Short-circuit current in a breaker's coil has to throw this plunger upwards by 3.5 mm against a steel pole face. It runs in a plastic sleeve of 3.4 mm bore. The underside of the steel yoke, through which the flux enters, lies 13.8 mm below the pole face, and a further 3.9 mm is free beneath it. On top, the plunger holds a plastic striker with a round tail of 1.4 mm and carries a return spring 1.9 mm across, which pushes with 1.0 to 1.7 N. The two must stay together for life without glue. Two per breaker, so 2,000,000 a year.

Pull is what counts, so the plunger is solid soft steel and as thick as the sleeve allows: 3.2 mm in a 3.4 mm bore, which leaves 0.1 mm all round to slide.

Its length is 13.8 mm. At rest the tail stands 3.5 mm below the yoke, within the free space. At the end of the stroke it is flush with the yoke's underside, so the flux can cross into it over the whole plate at every position, save for the 0.3 mm chamfer at the very end.

A hole in the top, 1.3 mm wide and 3 mm deep, takes the striker's tail as a press fit, for which the tail still needs three crush ribs. The ring of steel round it is nearly 1 mm wide; it seats the spring and meets the pole face.

As it stands, plain and round at 1.4 mm, the tail is too tight to be trusted for life. It is 0.1 mm wider than the hole, which is 7% of its width, while the striker's glass-filled PBT breaks at a stretch of 2 to 3%; the steel edge would shave or crush it. So the striker's designer is asked to slim the tail to 1.2 mm before the parts are made, with three ribs along it, 0.3 mm wide, that reach out to the 1.4 mm circle behind a lead-in of 0.5 mm. The tail's body then stands 0.05 mm clear of the hole all round, and only the ribs crush, by 0.05 mm each.

The ribs bear on 3 x 0.3 x 2.5 = 2.25 mm². If creep leaves a pressure of 20 N/mm² there, friction of 0.2 still holds 9 N, five times the spring's 1.7 N. Nor can the jolt of the return part the two: the plunger rests 3.9 - 3.5 = 0.4 mm above the end of its free space, so at least 2.6 mm of the tail stays in the hole.

The shape is a plain slug with one recess and a 0.3 mm chamfer at the foot, with no undercut. Cold heading makes it in a few blows and wastes no steel, which turning would.

The part in build123d (millimetres):

```python
"""Plunger."""

from build123d import *

PLAY = 0.1
PLUNGER_D = 3.2
PLUNGER_LONG = 13.8
STRIKER_D = 1.4  # across the crush ribs that its tail still needs
STRIKER_TAIL = 3


def outline(*points):
    """A face from corners (x, y) or (x, y, radius)."""
    area = sum(a[0] * b[1] - a[1] * b[0] for a, b in zip(points, points[1:] + points[:1]))
    face = Face(Wire.make_polygon([p[:2] for p in (points if area > 0 else points[::-1])]))
    for p in (p for p in points if len(p) > 2):
        face = face.fillet_2d(p[2], [face.vertices().sort_by_distance((*p[:2], 0))[0]])
    return face


PLUNGER_PROFILE = [(0, 0), (PLUNGER_D / 2 - 0.3, 0), (PLUNGER_D / 2, 0.3), (PLUNGER_D / 2, PLUNGER_LONG), ((STRIKER_D - PLAY) / 2, PLUNGER_LONG),
                   ((STRIKER_D - PLAY) / 2, PLUNGER_LONG - STRIKER_TAIL), (0, PLUNGER_LONG - STRIKER_TAIL)]
profile = PLUNGER_PROFILE

with BuildPart() as piece:
    with BuildSketch(Plane.XZ):
        add(outline(*profile))
    revolve(axis=Axis.Z)

result = piece.part
```
